Under each motor of a drone, two 2 mm plates grip the arm through silicone gaskets, and four of these parts tie the plates together at exactly 18 mm apart, which sets the gaskets' squeeze. From the lower plate's underside upward: that plate has a 4.6 mm hole, the gaskets have a 4.5 mm bore, and the upper plate starts at 20 mm and has a 2.7 mm hole for an M2.5 × 6 screw from above. The motor lifts with 25 N, about 6 N on each. A fitter must be able to tighten the joint from outside the closed pod. 24,000 a year.

The spacing has to come from the part and not from the fitter's feel, so I make a shouldered post. Its 6.8 mm head bears under the lower plate, and the upper plate lands on its end, exactly 20 mm above. Tightening the screw can't squeeze the gaskets any further.

The 4.5 mm shank fills the gaskets' bore. An M2.5 thread 6 mm deep takes the 4 mm of screw that comes through the plate. The post would turn with that screw, so the head has a broached socket for a 2 mm key. A 2 mm pilot hole runs on below the socket and gives the broach's chips somewhere to go. The head is only 1.2 mm high; the socket continues into the shank.

Six newtons is nothing for this section, so aluminium saves weight, and 24,000 round pieces a year suit a bar lathe.

The part in CadQuery (millimetres):

```python
"""Pod post. Sets the gasket's squeeze; a key in its head holds it while the screw is turned."""

import math

import cadquery as cq

PLATE_T = 2
POD_GAP = 18
POST_D = 4.5
POST_HEAD = 1.2
POST_KEY = 2.05

r, top = POST_D / 2, POD_GAP + PLATE_T
post = (
    cq.Workplane("XZ")
    .polyline([
        (0, 2), (1, 2), (1, -POST_HEAD), (3, -POST_HEAD), (3.4, -0.8), (3.4, 0),
        (r, 0), (r, top - 0.3), (r - 0.3, top), (1.25, top), (1.25, top - 6), (0, top - 6),
    ])
    .close()
    .revolve(360, (0, 0), (0, 1))
)
socket = (
    cq.Workplane("XY")
    .workplane(offset=-POST_HEAD)
    .polygon(6, POST_KEY / math.cos(math.pi / 6))
    .extrude(2)
)

result = post.cut(socket)
```
